The work surface of a picking table is made of equal strips laid side by side, front to back. Design the strip.

- Seven of them make a surface 420 mm wide; that is 10,500 strips a year.
- From its front end, each strip lies on one cross member from 0 to 33 mm and on another from 548 to 628 mm, where a rail closes the surface off.
- M6 screws come up through the members at 13 and 608 mm, 15 mm to one side of the strip's middle. Their heads can't show on top.
- A robot sets loads down on it: 120 N at mid-span on a single strip, with less than 0.2 mm of sag.
- Users fix tray locators on top, wherever they like, without drilling.
- The top must stay below 40 mm over the members.

Seven strips in 420 mm makes each 60 wide. Locators anywhere without drilling means slots in the top, so I choose 60 x 30 slotted profile in 6063-T6, sawn to 628 mm and anodised.

Its slots are 8.2 mm wide at 30 mm pitch, two on top and two below, each 15 mm off the middle, and one more in the middle of each side. The lower ones line up with the M6 screws, which pull on slot nuts, so the strip has no drilled hole and a plain top.

The free span is 548 - 33 = 515 mm. The section has about 66,000 mm⁴, so 120 N in the middle bends it 120 x 515³ / (48 x 69,000 x 66,000) = 0.07 mm. A void between the two slot columns saves metal and leaves 2.5 mm of wall above and below it.

The part in FreeCAD (millimetres):

```python
"""Deck profile. It stands on its front end at z = 0; x runs across the strip, and its top looks to -y."""

import FreeCAD as App
import Part
from FreeCAD import Vector

RAIL_Y = (-80, 110)
RAIL = 40
DECK = (60, 30)
DECK_FRONT = -728
DECK_REAR = RAIL_Y[0] - RAIL / 2
SLOT_30 = (2.2, 16, 5, 9)
SLOT_OPEN = 8.2
CORE_HOLE = 6.8


def slotted(w, h, cell, slot):
    """A profile's outline, anticlockwise."""
    lip, wide, step, deep = slot
    notch = [(SLOT_OPEN / 2, 0), (SLOT_OPEN / 2, lip), (wide / 2, lip), (wide / 2, step), (wide / 2 - deep + step, deep)]
    notch, points = [(-u, v) for u, v in notch] + notch[::-1], []
    for k, (along, out) in enumerate(((w, h), (h, w)) * 2):
        edge = [(1.5 - along / 2, 0), *[((i + 0.5) * cell - along / 2 + u, v) for i in range(along // cell) for u, v in notch], (along / 2 - 1.5, 0)]
        turn = App.Rotation(Vector(0, 0, 1), 90 * k)
        points += [turn.multVec(Vector(u, v - out / 2, 0)) for u, v in edge]
    return points


def cells(w, h, cell):
    return [((i + 0.5) * cell - w / 2, (j + 0.5) * cell - h / 2) for i in range(w // cell) for j in range(h // cell)]


def prism(points, length):
    return Part.Face(Part.makePolygon(points + points[:1])).extrude(Vector(0, 0, length))


DECK_VOID = [Vector(s * x, s * y, 0) for s in (1, -1) for x, y in ((4.5, -12.5), (4.5, -9), (9, -4.5), (9, 4.5), (4.5, 9), (4.5, 12.5))]
length = DECK_REAR - DECK_FRONT

bar = prism(slotted(*DECK, DECK[1], SLOT_30), length)
for x, y in cells(*DECK, DECK[1]):
    bar = bar.cut(Part.makeCylinder(CORE_HOLE / 2, length, Vector(x, y, 0)))
bar = bar.cut(prism(DECK_VOID, length))

result = bar
Part.show(result)
```
